Housing for a drive inside a cart's wheel; 800 a year, IP54.

Datum: the leg plate's outboard face, z positive outboard.

- Leg: 116.5 mm hole, four M10 screws from inboard on a 142 mm circle.
- Reducer: body 120 mm, entering to z 7; flange seated at z 27. Six M6 screws on a 136 mm circle come from inboard, where the leg covers the face.
- Stator 100 × 15 mm, glued in from z −31 to −16; it must lose its heat. Four leads pass inboard.
- Shaft bearing 35 × 10 mm at z −51 to −41, with a 1 mm wave spring behind.
- Brake on a face at z −58: three M4 screws on a 72 mm circle.
- Inboard cover: bores of 104 mm and, from z −49.5 to its rim at −39, 106.5 mm, with a cone between them from z −51.7 to −49.5 that leads the O-ring in; four radial M4 screws at z −45.
- Kerb strike: 4.5 kN, 66 mm outboard.

Nearly every interface is round and shares one axis, so the housing is turned, then drilled. Aluminium 6061-T6 carries the stator's heat to the air and keeps the wheel light. A casting would still need all these bores machined.

An 8 mm wall surrounds the glued stator, which stops on a shoulder at z −31. The reducer's bore follows outboard in the same line, so motor and gear are concentric.

The flange, 164 mm across and 27 thick, takes M10 threads 18 mm deep. A kerb strike bends it with 4.5 kN × 66 mm = 297 N m, or at most 2.1 kN per screw. The M6 heads are sunk 7 mm deep because the leg lies over them.

Grooves for 2 mm O-rings seal the reducer's bore and the inboard spigot. The spigot is stepped, 103.9 then 106.4 mm. The cover's screw holes lie in its wider bore and so slide over the O-ring without cutting it.

The model, in build123d:

```python
"""Motor housing."""

import math
from build123d import *

PITCH = {3: 0.5, 4: 0.7, 5: 0.8, 6: 1, 8: 1.25, 10: 1.5, 12: 1.75, 16: 1.5, 20: 1.5}  # M16 and M20 are the fine threads of glands and sockets
CLEAR = {3: 3.4, 4: 4.5, 5: 5.5, 6: 6.6, 8: 9, 10: 11, 12: 13.5, 16: 16.5, 20: 20.5}
BARREL_D, FLANGE_D, MOUNT_PCD = 116, 164, 142
FACE_Z = 27
WALL_Z = -41
BRAKE_Z = -58
SPIGOT_D = 104
SPIGOT_Z = -39
COVER_SCREW_AT = -45
MOUTH_D, MOUTH_Z = 106.5, -49  # the cover's screw holes lie in a wider bore, which passes over the O-ring without touching it
STATOR_D = 100
STACK_Z = -31
LEAD_R, LEAD_D, LEAD_ANGLES = 46, 4.5, (64, 76, 104, 116)
MOTOR_TAP = (10, 18)
COVER_TAP = (4, 9)
REDUCER_D = 120
REDUCER_PCD = 136
SCREW_SEAT = 7
COUNTERBORE = 11
BRAKE_PCD = 72
ROTOR_BEARING = (17, 35, 10)
WAVE_GAP = 1


def level(z):
    return Plane.XY.offset(z)


def polar(diameter, count, start=0):
    return [(diameter / 2 * math.cos(a), diameter / 2 * math.sin(a)) for a in (math.radians(start + 360 * k / count) for k in range(count))]


def outline(plane, corners):
    """A polygon of (u, v) or (u, v, corner radius)."""
    if sum(a[0] * b[1] - a[1] * b[0] for a, b in zip(corners, corners[1:] + corners[:1])) < 0:
        corners = corners[::-1]
    with BuildSketch() as sketch:
        Polygon(*[c[:2] for c in corners], align=None)
        for c in corners:
            if len(c) > 2 and c[2]:
                fillet(sketch.vertices().sort_by_distance((c[0], c[1], 0))[0], c[2])
    return plane * sketch.sketch


def discs(plane, diameter, places=((0, 0),)):
    with BuildSketch() as sketch:
        with Locations(*places):
            Circle(diameter / 2)
    return plane * sketch.sketch


def turned(steps):
    """The half section of a round piece from (diameter, z) or (diameter, z, chamfer)."""
    points, corners = [Vector(s[0] / 2, s[1]) for s in steps], []
    for k, (point, step) in enumerate(zip(points, steps)):
        if len(step) > 2:
            corners += [point + (other - point).normalized() * step[2] for other in (points[k - 1], points[(k + 1) % len(points)])]
        else:
            corners.append(point)
    return outline(Plane.XZ, [(c.X, c.Y) for c in corners])


def tap(plane, places, size, depth):
    """Blind tapped holes below the plane, drilled three pitches deeper."""
    core, floor = size - PITCH[size], -depth - 3 * PITCH[size]
    with BuildPart() as hole:
        revolve(turned([(0, 1), (size, 1), (size, -depth), (core, -depth), (core, floor), (0, floor - 0.3 * core)]), Axis.Z)
    add([plane.location * Pos(*p) * hole.part for p in places], mode=Mode.SUBTRACT)


O_RING_DEPTH, O_RING_WIDTH = 1.5, 2.65  # a 2 mm cord is squeezed by a quarter
COVER_RING_Z, COVER_RING_D = -54, SPIGOT_D - 2 * O_RING_DEPTH  # between the cover's screws and the brake
REDUCER_RING_Z = 20
REDUCER_RING_D = REDUCER_D + 2 * O_RING_DEPTH
MOTOR_BOLTS, REDUCER_SCREWS, BRAKE_SCREWS = polar(MOUNT_PCD, 4, 45), polar(REDUCER_PCD, 6), polar(BRAKE_PCD, 3, 90)
LEAD_HOLES = [polar(2 * LEAD_R, 1, angle)[0] for angle in LEAD_ANGLES]
SPIGOT_SCREWS = polar(MOUTH_D - 0.1, 4, 45)


def ring_groove(face, root, z):
    low, high = z - O_RING_WIDTH / 2, z + O_RING_WIDTH / 2
    return [(face, low), (root, low), (root, high), (face, high)]


spigot, mouth, bearing, floor = SPIGOT_D - 0.1, MOUTH_D - 0.1, ROTOR_BEARING[1], WALL_Z - ROTOR_BEARING[2] - WAVE_GAP
with BuildPart() as part:
    revolve(turned([(30, BRAKE_Z), (spigot, BRAKE_Z, 1), *ring_groove(spigot, COVER_RING_D, COVER_RING_Z), (spigot, MOUTH_Z), (mouth, MOUTH_Z, 0.5), (mouth, SPIGOT_Z), (BARREL_D, SPIGOT_Z, 0.5), (BARREL_D, 0),
                    (FLANGE_D, 0, 1), (FLANGE_D, FACE_Z, 1), (REDUCER_D, FACE_Z, 0.5), *ring_groove(REDUCER_D, REDUCER_RING_D, REDUCER_RING_Z)[::-1], (REDUCER_D, 6),
                    (STATOR_D + 0.05, 6, 1), (STATOR_D + 0.05, STACK_Z), (97.5, STACK_Z), (97.5, WALL_Z), (bearing, WALL_Z, 0.5), (bearing, floor), (30, floor)]), Axis.Z)
    tap(Plane((0, 0, 0), z_dir=(0, 0, -1)), MOTOR_BOLTS, *MOTOR_TAP)
    extrude(discs(level(0), CLEAR[6], REDUCER_SCREWS), FACE_Z, mode=Mode.SUBTRACT)
    extrude(discs(level(0), COUNTERBORE, REDUCER_SCREWS), SCREW_SEAT, mode=Mode.SUBTRACT)
    extrude(discs(level(BRAKE_Z), 4, BRAKE_SCREWS), WALL_Z - BRAKE_Z, mode=Mode.SUBTRACT)
    extrude(discs(level(BRAKE_Z), LEAD_D, LEAD_HOLES), WALL_Z - BRAKE_Z, mode=Mode.SUBTRACT)
    for x, y in SPIGOT_SCREWS:
        tap(Plane((x, y, COVER_SCREW_AT), z_dir=(x, y, 0)), [(0, 0)], *COVER_TAP)

result = part.part
```
